This part carries a six-axis robot arm on its deck and lets the supply cable in; 3,000 are needed a year. Heights count from the deck, and angles from the cable's exit. The deck has four M8 threads on a 132 mm circle at 45°, 135°, 225° and 315°, and two 8 mm dowels on that circle at 90° and 270°. The arm's first joint sits at 93 mm on a toothed ring of 77 mm bore and 93.6 mm outside, with 15 radial teeth 1.5 mm high, 30° flanks and 22.5° pitch; at 0° and radius 41 a hole 3.2 mm wide and 4.5 mm deep replaces a tooth, for a 3 mm dowel that is pressed into this part and stands 4 mm proud. A clamp with 30° flanks draws the two together, and a 116 mm shoulder 6.1 mm below the face ends the seam. An M16 gland enters 11 mm up, and an M4 earth screw must be reached from below. The joint passes on up to 200 N m, in bending or twist.

At 3,000 a year a round part like this needs no casting tool, so I turn it from thick 6061-T6 tube, then mill and anodise it. The faces of the top seam and the earth screw's thread and seat are masked and left bare, because the arm is earthed through them and anodising insulates. The foot is 149 mm across, enough to surround the bolt circle, and the body tapers to the 116 mm shoulder. A 104 mm hollow gives the cable room to turn upward.

The bolts stand in four open pockets on a floor 27 mm thick. Each pocket's nose has a radius of 8.5 mm, which clears a 16 mm washer, and 5.5 mm of wall remains behind it. The earth screw sits in a pocket 7 mm deep under the foot, so its lug stays off the deck.

The top has 15 V-grooves, 1.8 mm deep against teeth of 1.5, so the flanks seat before the tips touch. The narrowest section is the clamp's neck, 87 mm outside and 77 inside. There 200 N m gives 200,000 / 25,000 mm³ = 8 MPa.

The model, in CadQuery:

```python
"""Base."""

from math import cos, radians, sin, tan
import cadquery as cq

SHOULDER_HEIGHT = 162.5
SHOULDER_OFFSET = 137.8  # upper tube beside axis 1
PITCH = {2: 0.4, 3: 0.5, 4: 0.7, 6: 1, 8: 0.5, 12: 1, 16: 1.5}
DOWEL = (3, 8)
DOWEL_IN = 4
LEAD = 0.4  # lead-in chamfer
FLANK = tan(radians(30))  # of V-flanges and teeth
HOLLOW_TIP = 2.6
HOLLOW_FACE = 6.1  # face of a hollowed flange beyond its shoulder
HOLLOW_DEEP = 1.8


class Clamp:
    def __init__(self, r, teeth):
        self.r = r
        self.tip, self.neck, self.key, self.bore = r - 11.2, r - 14.5, r - 17, r - 19.5
        self.tooth_angles = [k * 360 / teeth for k in range(1, teeth)]
        self.rise = (self.tip - self.neck) * FLANK


WIDE = Clamp(58, 16)
PORT = 62.2
BASE_R, BASE_FOOT, BASE_CONE = 74.5, 21, 79
BASE_FACE = SHOULDER_HEIGHT + PORT + HOLLOW_FACE - SHOULDER_OFFSET
BASE_ROOM, BASE_ROOM_HIGH = 52, 72
BOLT_R, BOLT_D, BOLT_ANGLES = 66, 8.5, range(45, 360, 90)  # four M8 on 132
DOWEL_D, DOWEL_DEEP, DOWEL_ANGLES = 8, 9, (90, 270)
POCKET_Z, POCKET_NOSE, POCKET_AT, POCKET_SPREAD = 27, 8.5, BOLT_R, 50  # the nose clears an ISO 7089 M8 washer
EARTH_R = 60
EARTH_WAY = -22
EARTH_POCKET = (12.7, 7)
EARTH_THREAD = 11
GLAND_Z = 11
GLAND_FLAT = 73.5
GLAND_SPOT = 20.5


def polar(r, angle, z=0):
    return r * cos(radians(angle)), r * sin(radians(angle)), z


def turn(piece, angle):
    """A piece turned about the z axis."""
    return piece.rotate((0, 0, 0), (0, 0, 1), angle)


def flip(piece):
    return piece.rotate((0, 0, 0), (1, 0, 0), 180)


def drilled(d, depth, head=0, head_depth=0):
    """A hole down from z = 0, with a counterbore if one is given."""
    hole = cq.Workplane("XY").circle(d / 2).extrude(-depth)
    if head:
        hole = hole.union(cq.Workplane("XY").circle(head / 2).extrude(-head_depth))
    return hole


def tapped(m, depth):
    """A blind thread, with its core hole three pitches deeper."""
    return drilled(m - PITCH[m], depth + 3 * PITCH[m], m, depth)


def reamed(d, depth, under=1):
    """A blind reamed hole, with its drilled hole a little deeper."""
    return drilled(d - 0.2, depth + under, d, depth)


def hollow_flange(c, face):
    """The outside of a hollowed V-flange, from its shoulder up to its face."""
    return [(c.neck, face - HOLLOW_FACE), (c.neck, face - HOLLOW_TIP - c.rise), (c.tip, face - HOLLOW_TIP), (c.tip, face)]


def hollow(c):
    """A radial V-groove below z = 0, along x."""
    half = (HOLLOW_DEEP + 0.2) / FLANK
    return (
        cq.Workplane("YZ", origin=(c.bore - 2, 0, 0))
        .polyline([(0, -HOLLOW_DEEP), (half, 0.2), (-half, 0.2)])
        .close()
        .extrude(c.tip - c.bore + 3)
    )


def bolt_pocket():
    """A bolt's pocket: in plan a wide V with a round nose."""
    apex, reach = POCKET_AT - POCKET_NOSE / sin(radians(POCKET_SPREAD)), 30
    spread = reach * tan(radians(POCKET_SPREAD))
    return (
        cq.Workplane("XY", origin=(0, 0, POCKET_Z))
        .polyline([(apex + reach, spread), (apex, 0), (apex + reach, -spread)])
        .close()
        .extrude(BASE_FACE)
        .edges("|Z")
        .edges("<X")
        .fillet(POCKET_NOSE)
    )


def level(z):
    """Selects the round edge at height z."""
    return cq.selectors.NearestToPointSelector((0, 0, z))


base_profile = [
    (BASE_ROOM, 0),
    (BASE_R, 0),
    (BASE_R, BASE_FOOT),
    (WIDE.r, BASE_CONE),
    (WIDE.r, BASE_FACE - HOLLOW_FACE),
    *hollow_flange(WIDE, BASE_FACE),
    (WIDE.bore, BASE_FACE),
    (WIDE.bore, BASE_ROOM_HIGH + 8),
    (BASE_ROOM, BASE_ROOM_HIGH),
]

base = (
    cq.Workplane("XZ")
    .polyline(base_profile)
    .close()
    .revolve(360, (0, 0), (0, 1))
    .edges(level(BASE_FOOT)).fillet(6)
    .edges(level(BASE_CONE)).fillet(20)
    .edges(level(BASE_ROOM_HIGH)).fillet(3)
    .faces("<Z").edges().chamfer(0.5)
    .faces(">Z").edges(cq.selectors.RadiusNthSelector(0)).chamfer(LEAD)
)

# bolts and dowels in the foot
pocket = bolt_pocket()
for a in BOLT_ANGLES:
    base = base.cut(turn(pocket, a))
    base = base.cut(flip(drilled(BOLT_D, BASE_FACE)).translate(polar(BOLT_R, a)))
for a in DOWEL_ANGLES:
    base = base.cut(flip(reamed(DOWEL_D, DOWEL_DEEP)).translate(polar(BOLT_R, a)))

# grooves and key seat in the upper face
groove = hollow(WIDE).translate((0, 0, BASE_FACE))
for a in WIDE.tooth_angles:
    base = base.cut(turn(groove, a))
base = base.cut(reamed(DOWEL[0], DOWEL_IN).translate((WIDE.key, 0, BASE_FACE)))

# cable gland
gland = (
    drilled(16, BASE_R - BASE_ROOM + 2, GLAND_SPOT, BASE_R - GLAND_FLAT)
    .rotate((0, 0, 0), (0, 1, 0), 90)
    .translate((BASE_R, 0, GLAND_Z))
)
base = base.cut(gland)

# earth screw
earth_pocket = (
    cq.Workplane("XY")
    .center(BASE_ROOM - 2, 0)
    .slot2D(2 * (EARTH_R - BASE_ROOM + 2) + EARTH_POCKET[0], EARTH_POCKET[0])
    .extrude(EARTH_POCKET[1])
)
base = base.cut(turn(earth_pocket, EARTH_WAY))
base = base.cut(flip(tapped(4, EARTH_THREAD)).translate(polar(EARTH_R, EARTH_WAY, EARTH_POCKET[1])))

result = base
```
